A 25H chain links the two axles of our carriage, and its lower run hangs too close to the bottom cover. I need the piece that lifts it and takes up its slack. Heights are from the floor. The axles stand at 25 mm, 79.2 mm to each side of the middle, with 14-tooth sprockets. The untouched lower run has its pitch line at 10.7 mm and is 6 mm deep; the cover's top is at 6 mm.

The piece sits on a flat, 27 mm wide, inside the side wall. The chain's middle runs 19.5 mm in from that flat. The wall has two upright slots 14 mm apart for M4 screws, which can stand anywhere from 19 to 27 mm high, so it can be set from outside. The new chain is 0.7 mm too long; allow for 1.5 mm of stretch. Chain pull is at most 180 N. 300 a year.

To take up 0.7 mm, the middle of the run must rise by 7.5 mm, since 2 x (√(79.2² + 7.5²) − 79.2) = 0.7 mm. The shoe is an L: an 8 mm leg on the wall's flat and a foot that reaches 24 mm in, under the whole width of the chain.

The foot's top is an arc of 40 mm radius. Over its 26 mm length the arc falls away by 19° at each end, while the chain leaves at 5 to 10°, so the links never ride on an edge. With the screws at 20 mm, the shoe has 7 mm left to go up, which takes in another 1.9 mm.

At the top setting the chain presses with 2 x 180 N x sin 10.4° = 65 N. That bends the foot's root with only about 5 MPa. Brass is therefore strong enough, and it wears before the steel chain does. Leg and curve are milled from bar in one set-up; the seat is then faced and tapped for the two M4 screws.

The part in CadQuery (millimetres):

```python
"""Chain shoe. Lifts the chain's lower run off the cover. Pushed up in its slots, it takes up 2 mm more of stretch; its origin is on its seat, at the floor"""

import math
import cadquery as cq

SIDES = (-1, 1)
LEAD_IN = 0.3


def sin(degrees):
    return math.sin(math.radians(degrees))


def cos(degrees):
    return math.cos(math.radians(degrees))


WHEEL_D = 50
AXLE_Z = WHEEL_D / 2
CHAIN_PITCH = 6.35
SPROCKET_TEETH = 14
AXLE_Y, CHAIN_H = 79.2, 6  # the axles stand a little under 25 pitches apart, so that the chain goes on slack
SPROCKET_R = CHAIN_PITCH / 2 / sin(180 / SPROCKET_TEETH)
SHOE_W = 26
SHOE_LEG = 8
SHOE_REACH = 24
SHOE_Z0 = 8
SHOE_TOP = 26
SHOE_R = 40
SHOE_LIFT = 7.5
SHOE_SCREW_Y = 7
SHOE_SCREW_Z = 20
SHOE_TAP_D = 4

slope = math.degrees(math.atan(SHOE_LIFT / AXLE_Y))
centre = AXLE_Z - SPROCKET_R + SHOE_LIFT - CHAIN_H / 2 - SHOE_R / cos(slope)
shoulder = centre + math.sqrt(SHOE_R**2 - (SHOE_W / 2) ** 2)

leg = (
    cq.Workplane("YZ")
    .center(0, (SHOE_Z0 + SHOE_TOP) / 2)
    .rect(SHOE_W, SHOE_TOP - SHOE_Z0)
    .extrude(-SHOE_LEG)
)
shoe = (
    cq.Workplane("YZ")
    .moveTo(-SHOE_W / 2, SHOE_Z0)
    .lineTo(SHOE_W / 2, SHOE_Z0)
    .lineTo(SHOE_W / 2, shoulder)
    .threePointArc((0, centre + SHOE_R), (-SHOE_W / 2, shoulder))
    .close()
    .extrude(-SHOE_REACH)
)

result = (
    leg.union(shoe)
    .faces(">X")
    .workplane(origin=(0, 0, 0))
    .pushPoints([(s * SHOE_SCREW_Y, SHOE_SCREW_Z) for s in SIDES])
    .cskHole(SHOE_TAP_D, SHOE_TAP_D + 2 * LEAD_IN, 90)
)
```
